- Presses a staple strip forward in a staple gun, down to the last staple.
- Force: a tension spring, 5.7 N with a full strip. It hooks on at the rear, 4.7 mm below the rail's top, on the centre line.
- Rail: 9.7 mm wide, top at z 10.4 above the sole, with a slot 3 mm wide along its middle.
- Around it: a channel 11.7 mm wide with its roof at z 11.35. Behind a full strip there are 37 mm of room.
- Staples: 11.4 mm wide outside, 10.2 mm inside; wire 0.6 mm thick.
- When the magazine is empty, the blade comes down 0.2 mm into the pusher's path and must not jam on it.
- It slides dry, in dust. Yearly need: 100,000.

The pusher has to fit in the staples' own outline, so it is shaped like a long staple: a U folded from 0.61 mm sheet, 10.16 mm inside and 11.4 mm outside. Its walls bear squarely on the legs of the last staple. Its top lies at z 11.0, below the roof.

It is DC01 steel from a progressive die, case-hardened against wear, plated and baked. The length of 36 mm uses the room behind the strip. With 0.3 mm of play in the channel it can skew by only about 0.5°.

At the rear a tab 2.8 mm wide folds down through the rail's slot. It has a 1 mm hole for the spring's hook, level with the pull, and the slot's ends limit its travel.

The front edge is set back by 0.5 mm at the top and slopes forward to z 8.5. A blade that comes down on an empty magazine meets this slope and pushes the pusher back.

CAD program (FreeCAD, mm):

```python
"""Pusher."""

import FreeCAD as App
import Part
from FreeCAD import Vector

HALF = 11.5
RAIL_Z = (1.7, 10.4)
HOOK_Z = 5.7
HOOK_D = 1
TAB_Z = 3.8
PUSHER_L, PUSHER_T, PUSHER_R, PUSHER_IN, PUSHER_Z, PUSHER_TAB = 36, 0.61, 0.5, 10.16, 4, 2.8
PUSHER_NOSE = (0.5, 8.5)  # its top is set back down to this height, so that the blade pushes it aside when empty

t = PUSHER_T
y, z, x = PUSHER_IN / 2, RAIL_Z[1], PUSHER_L - t  # inner faces of the folded sheet


def prism(points, direction):
    return Part.Face(Part.makePolygon(points + points[:1])).extrude(direction)


def edge_at(shape, middle):
    return min(shape.Edges, key=lambda e: e.CenterOfMass.distanceToPoint(middle))


channel_l = PUSHER_L - 2
channel = prism([
    Vector(0, py, pz) for py, pz in [
        (-y - t, PUSHER_Z), (-y - t, z + t), (y + t, z + t), (y + t, PUSHER_Z),
        (y, PUSHER_Z), (y, z), (-y, z), (-y, PUSHER_Z),
    ]
], Vector(channel_l, 0, 0))
channel = channel.makeFillet(PUSHER_R, [
    edge_at(channel, Vector(channel_l / 2, py, z)) for py in (-y, y)
])
channel = channel.makeFillet(PUSHER_R + t, [
    edge_at(channel, Vector(channel_l / 2, py, z + t)) for py in (-y - t, y + t)
])

nose = prism([
    Vector(px, -HALF, pz) for px, pz in [
        (0, PUSHER_NOSE[1]), (PUSHER_NOSE[0], z - PUSHER_R),
        (PUSHER_NOSE[0], z + 2 * t), (0, z + 2 * t),
    ]
], Vector(0, 2 * HALF, 0))

tab = prism([
    Vector(px, -PUSHER_TAB / 2, pz) for px, pz in [
        (PUSHER_L - 3, z), (x, z), (x, TAB_Z),
        (PUSHER_L, TAB_Z), (PUSHER_L, z + t), (PUSHER_L - 3, z + t),
    ]
], Vector(0, PUSHER_TAB, 0))
tab = tab.makeFillet(PUSHER_R, [edge_at(tab, Vector(x, 0, z))])
tab = tab.makeFillet(PUSHER_R + t, [edge_at(tab, Vector(PUSHER_L, 0, z + t))])

hook_hole = Part.makeCylinder(HOOK_D / 2, t, Vector(x, 0, HOOK_Z), Vector(1, 0, 0))

result = channel.cut(nose).fuse(tab).cut(hook_hole).removeSplitter()
Part.show(result)
```
